A bright trim closes the joint between a robot base's side shells and its top deck. It is seen from all sides and touched, but carries no load.

- The base's plan is (x/a)⁴ + (y/b)⁴ = 1, with a and b of 142 and 123 at a height of 70, 139.5 and 121 at 100, and 133 and 115 at 128 mm.
- The deck's top is level at 128 mm. From 58.5 mm ahead of the plan's centre it bends down over a 62 mm radius into a 45° slope.
- The shells are 3 mm thick and end 6.4 mm beneath the deck's top surface.
- The deck is 3 mm thick, and its edge lies 8.3 mm inside the shells' outer edge. Screws elsewhere pull it down.
- The deck is printed in PA12. Two of its screw posts, 9 mm across, stand under it 63.5 mm ahead of the plan's centre and 100 mm to each side.
- The trim needs no tools to fit.
- 150 a year.

The trim is a closed hoop that follows an oval and also dips over a slope. Bent metal would need forming in two directions, and a mould would not pay at 150 a year. I print it in PA12 powder and spray it with chrome lacquer.

One section runs all the way round. It starts 0.2 mm inside the shells' edge and rises in a bevel to the deck's level, 6.9 mm in. An upright face at 7.5 mm leaves a 0.8 mm gap to the deck.

Below that, a ledge reaches 2.5 mm inwards, so the deck overlaps it by 1.7 mm. A lip drops 2 mm inside the shells, 1.2 mm clear of their inner face, to allow for print error. The deck traps the hoop, so it has no screws. Its total play in height is 0.15 mm.

The gap to the deck is that wide because of print error. Each of the two prints may stray by 0.3%, which is 0.8 mm over the deck's length of 260 mm. Together they can differ by 1.6 mm, which the two gaps just take up; gaps of 0.3 mm would give only 0.6 mm, and the deck might not go in. The deck's front screw posts clear the ledge by 0.7 mm each. They measure 209 mm over their outsides, where the prints can differ by 1.3 mm, so they go in too.

The model, in CadQuery:

```python
"""Band. Sits on the shells with a lip inside them, and has a ledge for the deck.
X runs to the rear, and the plan's centre lies at x = -6.5."""

import math
import cadquery as cq

DECK_Z = 128
BASE_X, FOOT_H, PLINTH_T = -6.5, 2, 5
FLOOR_Z = FOOT_H + PLINTH_T
BASE_ROWS = [(FLOOR_Z, 134, 116), (35, 139.5, 121), (70, 142, 123), (100, 139.5, 121), (DECK_Z, 133, 115)]  # z, half length, half width
BASE_FULL = 4  # 2 would be an ellipse in plan
SHELL_WALL = 3
SLOPE, SLOPE_R, SLOPE_X = 45, 62, -65
BAND_W, BAND_H, DECK_T = 7.5, 6.3, 3  # the width ends 0.8 short of the deck's edge, for print error


def curve(points, column=1):
    """The smooth curve through a few (x, y, ...) rows."""
    xs = [p[0] for p in points]
    terms = [(p[column] / math.prod(p[0] - x for x in xs if x != p[0]), [x for x in xs if x != p[0]]) for p in points]
    return lambda at: sum(weight * math.prod(at - x for x in others) for weight, others in terms)


def plan_point(turn, half_length, half_width):
    c, s = math.cos(turn), math.sin(turn)
    k = (abs(c) ** BASE_FULL + abs(s) ** BASE_FULL) ** (-1 / BASE_FULL)
    return BASE_X + half_length * k * c, half_width * k * s


def deck_height(x, drop=0.0):
    """Height of the deck's top at x, or of the surface that lies drop beneath it."""
    r, lean = SLOPE_R - drop, math.radians(SLOPE)
    run = max(SLOPE_X - x, 0)
    bend = min(run, r * math.sin(lean))
    return DECK_Z - SLOPE_R + math.sqrt(r * r - bend * bend) - (run - bend) * math.tan(lean)


def rim_points(inset, drop, points=96):
    """The line that runs round the deck, inset from the shells' top edge and drop beneath the deck's top."""
    long, wide, line = curve(BASE_ROWS, 1), curve(BASE_ROWS, 2), []
    for k in range(points):
        z = DECK_Z
        for _ in range(12):
            x, y = plan_point(2 * math.pi * k / points, long(z), wide(z))
            z = deck_height(x, BAND_H)
        x, y = plan_point(2 * math.pi * k / points, long(z) - inset, wide(z) - inset)
        line.append(cq.Vector(x, y, deck_height(x, drop)))
    return line


def rim_ring(corners):
    """A frame round the deck whose section has these (inset, drop) corners."""
    lines = [cq.Edge.makeSpline(line := rim_points(*c), periodic=True, parameters=list(range(len(line) + 1))) for c in corners]
    rings = [
        cq.Solid.makeSolid(cq.Shell.makeShell([cq.Face.makeRuledSurface(a, b) for a, b in zip(way, way[1:] + way[:1])]))
        for way in (lines, lines[::-1])
    ]
    return max(rings, key=lambda ring: ring.Volume())  # in one of the two orders the faces may point inwards, which makes the volume negative


band = rim_ring([(0.2, BAND_H), (0.2, BAND_H - 0.6), (BAND_W - 0.6, 0), (BAND_W, 0), (BAND_W, DECK_T + 0.05), (BAND_W + 2.5, DECK_T + 0.05),
                 (BAND_W + 2.5, BAND_H + 2), (SHELL_WALL + 1.2, BAND_H + 2), (SHELL_WALL + 1.2, BAND_H)])

result = cq.Workplane(obj=band)
```
